- Holds one thin sensor lead still under a cable clamp, without crushing it.
- The clamp's roof stands 6 mm above the metal floor, and the clamp is 12 mm long along the leads.
- Two battery leads lie side by side under the clamp. Measured across from the line between them: the sensor lead, 1.6 mm thick, lies at 5.2 mm. The battery leads reach out to 3.1 mm, and must slide freely when their plug is pulled.
- Light tugs only, in dry air.
- Two per leg, so ten a year.

A 1.6 mm lead in a 6 mm gap needs something soft above it that fills the rest. I cut a small block from 5 mm foam sheet and glue it to the clamp's roof. It leaves 1 mm over the floor, so the lead presses 0.6 mm into the foam: enough to hold it, too little to mark its jacket.

The block is 3.5 mm wide. Centred on its lead, it ends 3.45 mm from the line between the battery leads, so the battery leads pass it with 0.35 mm to spare. Along the lead it is 11 mm, just inside the clamp's 12 mm, for the longest grip. The corners have a 1 mm radius.

The model, in CadQuery:

```python
"""Clamp pad."""

import cadquery as cq

CLAMP_PAD = (3.5, 11, 5)

size = CLAMP_PAD
r = 1

result = (
    cq.Workplane("XY")
    .box(*size, centered=(True, True, False))
    .edges("|Z")
    .fillet(r)
)
```
